Sizes run upward from the barrel's lower end.

- Carries an ultrasonic stack and is the part by which a clamp holds the gun.
- Clamp: 40 mm bore, up to 29 mm.
- Plastic housing above that: end wall 2.2 mm thick with a 35.1 mm hole, resting at 29 mm, and a key 9.7 mm wide whose lower edge is at 39.3 mm.
- Inside, from below: a cap with an M37 × 1 thread, its inner face at 6.5 mm; a spacer of 35.8 mm; and two support rings of 35.94 mm that hold the stack's flange and end at 24.5 mm.
- Above the rings: a stack with tabs out to a radius of 14.1 mm and cores soldered to them out to 15.3 mm, and insulating film 0.35 mm thick round it, with a 5 mm gap at the earth screw.
- An M3 earth screw, 2.1 mm of it in the wall, at 36.5 mm.
- Load: 2 kN clamping along the axis plus 490 N upward.
- 1,000 a year.

The support rings need something to be pushed against, so the bore steps from 36 mm to 32 mm at 24.5 mm. That ledge has 214 mm² and sees about 2,490 / 214 = 12 MPa.

The outside is 39.97 mm, a sliding fit in the clamp. This leaves 1.3 mm of wall at the relief behind the M37 × 1 thread. Steel carries the 2 kN there at 12 MPa, and it also takes the earth connection. Free-cutting steel turned from thick tube suits the many diameters.

Above the clamp a groove of 35 mm, 3 mm wide, takes the housing's end wall and holds it up and down. A notch 10 mm wide and 2 mm deep in the top edge takes the key, so the housing cannot turn.

The earth screw sits on a milled flat, 18.2 mm from the axis, so its lug lies flat. The wall there is 2.2 mm, so the screw's tip ends 0.1 mm short of the bore. A screw at the long end of its tolerance, 0.24 mm over, stands 0.14 mm out of the wall, into the gap between the film's ends.

CAD program (OpenSCAD, mm):

```openscad
// Barrel.

$fn = 192;

EDGE = 0.3;  // broken edges
LEAD = 0.5;  // lead-ins
ANVIL_T = 5;
TIP_GAP = 12;
RELIEF = 2;
CLAMP_H = 107;
CLAMP_T = 35;
TIP_H = ANVIL_T + TIP_GAP;
HORN_L = 84;
MASS_H = TIP_H + HORN_L;
FLANGE_Z = 32.5;
FLANGE_T = 2;
BARREL_D = 40;
BARREL_PLAY = 0.03;
BARREL_H = 113;
BARREL_L = 41;
BARREL_BORE = 36;
BARREL_MOUTH = 32;
BARREL_TOP_D = 37;
BARREL_NECK = 35;
NOSE_THREAD = 37;  // M37 x 1
BARREL_THREAD_L = 8;
CUP_T = 2;
FLANGE_H = MASS_H + FLANGE_Z;
LEDGE_Z = FLANGE_H + FLANGE_T + CUP_T - BARREL_H;
SHELL_H = CLAMP_H + CLAMP_T;
NECK_FROM = SHELL_H - BARREL_H;
NECK_W = 3;
KEY_W = 10;
KEY_DEEP = 2;
EARTH_TURN = 50;
EARTH_Z = 36.5;
EARTH_FLAT = 18.2;
eps = 0.01;

// The section of a turned piece, from [diameter, z] points.
module half_section(points) {
    polygon([for (p = points) [p[0] / 2, p[1]]]);
}

module earth_seat() {
    rotate([0, 0, EARTH_TURN])
        translate([EARTH_FLAT, 0, EARTH_Z])
            rotate([0, 90, 0])
                children();
}

d = BARREL_D - BARREL_PLAY;

module barrel() {
    difference() {
        rotate_extrude()
            half_section([
                [NOSE_THREAD, 0],
                [d - 2 * LEAD, 0],
                [d, LEAD],
                [d, NECK_FROM],
                [BARREL_NECK, NECK_FROM],
                [BARREL_NECK, NECK_FROM + NECK_W],
                [BARREL_TOP_D, NECK_FROM + NECK_W],
                [BARREL_TOP_D, BARREL_L - EDGE],
                [BARREL_TOP_D - 2 * EDGE, BARREL_L],
                [BARREL_MOUTH + 2 * EDGE, BARREL_L],
                [BARREL_MOUTH, BARREL_L - EDGE],
                [BARREL_MOUTH, LEDGE_Z],
                [BARREL_BORE, LEDGE_Z],
                [BARREL_BORE, BARREL_THREAD_L + RELIEF],
                [NOSE_THREAD + EDGE, BARREL_THREAD_L + RELIEF],
                [NOSE_THREAD + EDGE, BARREL_THREAD_L],
                [NOSE_THREAD, BARREL_THREAD_L]
            ]);

        // notch for the housing's key
        translate([-KEY_W / 2, BARREL_NECK / 2 - 4, BARREL_L - KEY_DEEP])
            cube([KEY_W, 8, KEY_DEEP + eps]);

        earth_seat() {
            translate([-(BARREL_L - NECK_FROM) / 2, -BARREL_D / 2, 0])
                cube([BARREL_L - NECK_FROM, BARREL_D, 2]);
            translate([0, 0, -4])
                cylinder(d = 3, h = 4 + eps);
        }
    }
}

barrel();
```
